Upper cover for the first half of an arm's horizontal link, 120 a year. Datum: the base swing axis at the link's mid-height; x outward, z up.

It runs from the rear housing cover, which ends at x = 19, to a metal band that starts near x = 180 and sits on an 80 mm round. The band is 19 mm wide and covers the joint with the next cover, which starts at x = 189. At x = 19 the neighbour is 100 mm wide and 50 mm high, with upper corners of 28 mm radius and a 2.2 mm wall. Along the link lies a square beam of 50.8 mm, starting at x = 39. Below x = 39 stands a bearing joint. Its housing is 27 mm high within a 38 mm radius; above it turn a stop plate, up to 36 mm high within a 35.5 mm radius, and the plate's screw heads, up to 39 mm high within 13 mm.

A lower cover meets this one at z = 0. Its M3 screws come up from below at x = 80 and 155, y = ±30.5. People lean on the link, and cleaning fluid runs over the seam at x = 19. No screws may show from above.

The shape runs from a wide rounded square to a half round, which suits printing at this number. I use PA12 with a 2.2 mm wall, painted after printing.

The outside is lofted from 100 mm wide and 50 high down to 80 and 40, so it meets the band's round flush, and the rear cover flush at the crown and the sides. At the shoulders the rear cover's corners are fuller and stand up to 1.3 mm proud; a fullness of 4 instead of 3.5 in the first row would halve that step. The shape also clears the bearing joint by over 4 mm; the closest place is where the rear lip passes the turning stop plate.

Nothing shows on top because the screws come from below into four bosses. Each has a 4 mm hole, 7.5 mm deep, for a threaded insert set in hot, as bare nylon threads would wear with servicing. At the same places, 2.4 mm ribs saddle the beam with 0.1 to 0.2 mm of play, so a leaning arm loads the beam and not the thin skin.

At the rear a 1.4 mm lip reaches nearly 6 mm under the neighbouring cover. Fluid that enters the seam lands on it and runs off to the sides.

The part in CadQuery (millimetres):

```python
"""Root top shell."""

import math
import cadquery as cq

BEAM = 50.8
WALL = 2.2
SEAM = 0.3
LAP = 6
LAP_T = 1.4
HOUSE_SEAM = 19
HOUSE_W = 100
SWING_BAND = 189
ROOT_ABOVE = [(HOUSE_SEAM + SEAM, HOUSE_W / 2, 50, 3.5), (45, 49.6, 48.5, 3.1), (80, 46, 46.5, 2.5), (125, 42.4, 43.6, 2.15), (165, 40.3, 40.6, 2), (179, 40, 40, 2), (SWING_BAND - SEAM, 40, 40, 2)]
ROOT_BOSSES = (80, 155)
BOSS_Y, BOSS_R, RIB = 30.5, 4.7, 2.4
UPPER_BEAM_TO = 378
SIDES = (-1, 1)


def half_section(x, half, high, power, base):
    """An arch across X that stands on z = base: power 2 is an ellipse, 3.5 a well rounded square."""
    turns = [k * math.pi / 400 for k in range(401)]
    fine = [
        cq.Vector(
            x,
            half * math.copysign(abs(math.cos(t)) ** (2 / power), math.cos(t)),
            base + (high - base) * abs(math.sin(t)) ** (2 / power) * (0 < k < 400),
        )
        for k, t in enumerate(turns)
    ]
    run = [0]
    for a, b in zip(fine, fine[1:]):
        run.append(run[-1] + (b - a).Length)
    points = [fine[0]]
    for k in range(1, 12):
        s = run[-1] * k / 12
        i = max(j for j in range(400) if run[j] <= s)
        points.append(fine[i] + (fine[i + 1] - fine[i]) * ((s - run[i]) / (run[i + 1] - run[i])))
    points.append(fine[-1])
    ways = [cq.Vector(0, 0, way * run[-1] / 12) for way in (1, -1)]
    arch = cq.Edge.makeSpline(points, tangents=ways, parameters=list(range(13)), scale=False)
    return cq.Wire.assembleEdges([arch, cq.Edge.makeLine(fine[-1], fine[0])])


def even(rows, count):
    """Rows at even steps, on curves that pass through the given ones and never overshoot them."""
    steps = [math.hypot(b[0] - a[0], max(abs(b[1] - a[1]), abs(b[2] - a[2]))) for a, b in zip(rows, rows[1:])]
    rates = [[(v - u) / h for u, v in zip(a, b)] for a, b, h in zip(rows, rows[1:], steps)]
    slopes = [rates[0], *([2 * p * q / (p + q) if p * q > 0 else 0 for p, q in zip(a, b)] for a, b in zip(rates, rates[1:])), rates[-1]]
    out = []
    for i in range(count):
        s, k = i * sum(steps) / (count - 1), 0
        while k < len(steps) - 1 and s > steps[k]:
            s, k = s - steps[k], k + 1
        t, h = s / steps[k], steps[k]
        out.append([(1 + 2 * t) * (1 - t) ** 2 * a + t * (1 - t) ** 2 * h * p + t * t * (3 - 2 * t) * b + t * t * (t - 1) * h * q for a, b, p, q in zip(rows[k], rows[k + 1], slopes[k], slopes[k + 1])])
    return out


def arched(rows, inset=0.0):
    """The half of a link above its seam, lofted through rows. With an inset: the room inside, which runs past the open ends."""
    rows = [(x, half - inset, high - inset, power) for x, half, high, power in rows]
    past = 1 if inset else 0
    rows[0] = (rows[0][0] - past, *rows[0][1:])
    rows[-1] = (rows[-1][0] + past, *rows[-1][1:])
    return cq.Solid.makeLoft([half_section(*row, -0.5 * past) for row in even(rows, 20)])


def lap_arch(inset, start, end):
    """The root's first section, inset and extruded along X."""
    _, half, high, power = ROOT_ABOVE[0]
    face = cq.Face.makeFromWires(half_section(start, half - inset, high - inset, power, 0))
    return cq.Solid.extrudeLinear(face, cq.Vector(end - start, 0, 0))


shell = cq.Workplane(obj=arched(ROOT_ABOVE)).cut(cq.Workplane(obj=arched(ROOT_ABOVE, WALL)))

# the lap leads cleaning fluid off to the sides
x = ROOT_ABOVE[0][0]
shell = (
    shell.union(cq.Workplane(obj=lap_arch(WALL / 2, x, x + 3)))
    .union(cq.Workplane(obj=lap_arch(WALL + SEAM, x - LAP, x + 3)))
    .cut(cq.Workplane(obj=lap_arch(WALL + SEAM + LAP_T, x - LAP, x + 3)))
)

# parted at the seam
shell = shell.cut(cq.Workplane("XY", origin=(250, 0, SEAM / 2)).rect(700, 200).extrude(-200))

# Screw bosses and the ribs that saddle the beam; all cut to the skin
ribs = (
    cq.Workplane("XY", origin=(0, 0, 2))
    .pushPoints([(x, 0) for x in ROOT_BOSSES])
    .rect(RIB, 100)
    .extrude(63)
)
bosses = (
    cq.Workplane("XY")
    .pushPoints([(x, s * (BOSS_Y + 10)) for x in ROOT_BOSSES for s in SIDES])
    .slot2D(20 + 2 * BOSS_R, 2 * BOSS_R, 90)
    .extrude(60)
)
beam = cq.Workplane("XY").box(UPPER_BEAM_TO, BEAM + 0.4, BEAM + 0.2, centered=(False, True, True))
skin = cq.Workplane(obj=arched(ROOT_ABOVE, WALL / 2))
shell = shell.union(ribs.union(bosses).cut(beam).intersect(skin))

# holes for the screw inserts
inserts = (
    cq.Workplane("XY")
    .pushPoints([(x, s * BOSS_Y) for x in ROOT_BOSSES for s in SIDES])
    .circle(4 / 2)
    .extrude(7.5)
)
result = shell.cut(inserts)
```
